- On a hand-held remote, this closes the round opening about a thumb stick and links the stick's lever to its grip.
- Datum: the stick's pivot, z up along the centred lever.
- Motion: 25° any way from centre, by thumb, against a spring of about 1 N.
- Lever: 3.0 mm round with two flats 2.2 apart, ending at z 12.
- Grip: lower face at z 13.8, with a round bore 4.0 mm wide narrowing to 3.84 over 7.2 mm.
- Opening: 21.4 mm across at its narrowest, z 7.6.
- Stick unit inside: 13 × 13 body up to z 3.6; a pod on its +x side to x 9.3, y ±4.5, and one on its +y side to y 9.3, x ±4.5, both up to z 3.4.
- Circuit board at z −5.2.
- 40,000 a year.

A cap that tilts about a point stays close to its opening only if it is part of a sphere centred there. I make it 12.6 mm in radius with a 1.0 mm wall. It passes 0.5 mm inside the opening's edge, or 0.3 mm at a slightly raised band over the crown. The inside radius of 11.6 clears the pods' corners, which lie 10.9 mm from the pivot.

The cap reaches 79° from its pole. At 25° of tilt its rim comes level with the opening's edge, so there is no cover to spare.

The material is acetal, moulded: it slides well if a thumb pushes the cap against the edge, and it is springy enough for two press fits. The lever's socket narrows upward until it is about 0.04 mm tight a side. Above, an eight-sided stem 4.09 mm over its corners bites into the grip's 4.0 mm bore, which needs less force than a full round.

The part in OpenSCAD (millimetres):

```openscad
// Stick ball. About the stick's pivot.

$fn = 96;
eps = 0.01;

PIVOT_Z = -12;
BALL_R = 12.6;
STICK_STEM_D = 4;
STICK_END_Z = 1.8;

rim = BALL_R * cos(79);
neck = STICK_END_Z - PIVOT_Z;

band_w = 6.4;
band_h = 0.25;
wall = 1;

stem_h = 7;
stem_draft = 0.65;
stem_chamfer = 0.3;

lever_clear = 0.015;
lever_z0 = 6;
lever_z1 = 12;
lever_draft = 0.55;

// The part of a ball of radius r that lies above z0.
module dome(r, z0 = rim) {
    rotate_extrude()
        intersection() {
            circle(r);
            translate([0, z0]) square(20);
        }
}

module shell() {
    difference() {
        union() {
            intersection() {
                dome(BALL_R + band_h);
                cube([band_w, 40, 40], center = true);
            }
            dome(BALL_R);
        }
        dome(BALL_R - wall, rim - eps);
    }
}

module socket() {
    rotate_extrude()
        polygon([
            [0, 6], [2.5, 6], [2.6, BALL_R - 0.9],
            [2.6, BALL_R + 0.1], [2.4, neck], [0, neck]
        ]);
}

// the corners of an eight-sided stem bite into the stick end
module stem() {
    r = STICK_STEM_D / 2 + 0.045;
    corner = 1 / cos(180 / 8);
    slope = tan(stem_draft) * corner;
    chamfer_z = stem_h - stem_chamfer * cos(stem_draft);

    translate([0, 0, neck])
        rotate_extrude($fn = 8)
            polygon([
                [0, -eps],
                [r + eps * slope, -eps],
                [r - chamfer_z * slope, chamfer_z],
                [r - stem_h * slope - stem_chamfer * corner, stem_h],
                [0, stem_h]
            ]);
}

// The stick unit's lever: 3 round with two flats, narrowing by the draft.
module lever() {
    r = 1.5 + lever_clear;
    flat = 2.2 / 2 + lever_clear;
    h = lever_z1 - lever_z0;
    inset = h * tan(lever_draft);
    flare = eps * tan(lever_draft);

    translate([0, 0, lever_z0])
        intersection() {
            translate([0, 0, -eps])
                cylinder(h = h + eps, r1 = r + flare, r2 = r - inset);
            rotate([90, 0, 90])
                linear_extrude(height = 4, center = true)
                    polygon([
                        [-flat - flare, -eps], [flat + flare, -eps],
                        [flat - inset, h], [-flat + inset, h]
                    ]);
        }
}

difference() {
    union() {
        shell();
        socket();
        stem();
    }
    lever();
}
```
